Inside each side panel of a rover, a block must hold the two ball bearings, 25 x 37 x 7 mm, of a rocker's axle. Distances are from the panel's inner face. The outer bearing reaches from 2 mm within the panel to 5 mm inboard, the inner one from 28 to 35 mm inboard. The panel offers a 42 mm register, 2.1 mm deep, and M4 threads 26 mm either side of the axis, 14 mm below and 9 mm above it. A lever turns with the axle 40 mm inboard; its 28.5 mm boss reaches in to the inner bearing. The body's floor lies 23 mm below the axis. Two M6 buffer posts belong on the block, 20.3 mm either side and 34.5 mm above the axis, where the lever strikes with about 900 N. A landing puts 700 N up on the axle, 68 mm outboard. Eight blocks a year.

The landing loads the outer bearing with 700 × 99.5 / 30 = 2.3 kN and the inner one with 1.6 kN the other way, so the two seats must stay in line. Both lie in one 37 mm bore, cut from the panel's end in a single setting.

A 3 mm lip closes the far end and holds the inner bearing's outer ring. Its 33 mm hole lets the lever's boss through. A 2 mm spigot centres the block in the panel.

The body is milled from 6061 plate, 64 x 63 mm and 38 mm deep, which leaves 2 mm to the lever. Four M4 screws pass through it with sunk heads. The landing pulls the upper two with about 720 N each. The buffer posts get M6 threads 14 mm deep, and a scoop of 14 mm radius between them takes out idle metal.

The part in FreeCAD (millimetres):

```python
"""Bearing block. It stands on its lever end, z = 0; the panel's inner face is at z = 38, and y points up in the rover."""

from math import asin, cos, radians, sin
import FreeCAD as App
import Part
from FreeCAD import Vector

ROCKER_SWING = 8.5  # degrees either way, until the lever meets a buffer
CLEAR = {2.5: 2.9, 3: 3.4, 4: 4.5, 5: 5.5}
PITCH = {2: 0.4, 2.5: 0.45, 3: 0.5, 4: 0.7, 5: 0.8, 6: 1}
LEAD_IN = 0.5
PIVOT_BEARING = (25, 37, 7)
BLOCK_L, BLOCK_HALF, BLOCK_Z, BLOCK_LIP, BLOCK_LIP_D = 38, 32, (-22, 41), 3, 33
BLOCK_PILOT, BLOCK_PILOT_L, BLOCK_CBORE, BLOCK_SCOOP = 42, 2, 6, 14
BLOCK_SCREWS = [(y, z) for y in (-26, 26) for z in (-14, 9)]
LEVER_W = 16
BUFFER_D = 14
BUFFER_R = 40
BUFFER_ANGLE = radians(ROCKER_SWING) + asin((LEVER_W + BUFFER_D) / 2 / BUFFER_R)
BUFFERS = [(s * BUFFER_R * sin(BUFFER_ANGLE), BUFFER_R * cos(BUFFER_ANGLE)) for s in (-1, 1)]
UP, DOWN = Vector(0, 0, 1), Vector(0, 0, -1)


def on(z, points):
    return [Vector(x, y, z) for x, y in points]


def sink(shape, point, way, d, depth):
    return shape.cut(Part.makeCylinder(d / 2, depth, point, way))


def seat(shape, point, way, d, depth, lead=LEAD_IN):
    """A bore with a lead-in chamfer."""
    shape = sink(shape, point, way, d, depth)
    return shape.cut(Part.makeCone(d / 2 + lead, d / 2, lead, point, way))


def spigot(point, d, length, lead=LEAD_IN):
    body = Part.makeCylinder(d / 2, length - lead, point)
    tip = Part.makeCone(d / 2, d / 2 - lead, lead, point + UP * (length - lead))
    return body.fuse(tip)


def drill_depth(d, thread):
    return thread + 2.5 * PITCH[d]


def tapped(shape, point, way, d, thread):
    """A tapped hole, drilled 2.5 pitches deeper than its thread."""
    shape = sink(shape, point, way, d, thread)
    return sink(shape, point, way, d - PITCH[d], drill_depth(d, thread))


def block_body():
    body = Part.makeBox(2 * BLOCK_HALF, BLOCK_Z[1] - BLOCK_Z[0], BLOCK_L, Vector(-BLOCK_HALF, BLOCK_Z[0], 0))
    corners = [e for e in body.Edges if e.BoundBox.ZLength > BLOCK_L / 2]
    body = body.makeFillet(4, corners)
    return sink(body, Vector(0, BLOCK_Z[1], 0), UP, 2 * BLOCK_SCOOP, BLOCK_L)


block = block_body()
block = block.fuse(spigot(Vector(0, 0, BLOCK_L), BLOCK_PILOT - 0.03, BLOCK_PILOT_L)).removeSplitter()

top = Vector(0, 0, BLOCK_L + BLOCK_PILOT_L)
block = seat(block, top, DOWN, PIVOT_BEARING[1], BLOCK_L + BLOCK_PILOT_L - BLOCK_LIP)
block = sink(block, top, DOWN, BLOCK_LIP_D, BLOCK_L + BLOCK_PILOT_L)

for p in on(0, BLOCK_SCREWS):
    block = sink(block, p, UP, CLEAR[4], BLOCK_L)
    block = sink(block, p, UP, 8, BLOCK_CBORE)
for p in on(0, BUFFERS):
    block = tapped(block, p, UP, 6, 14)

result = block.removeSplitter()
Part.show(result)
```
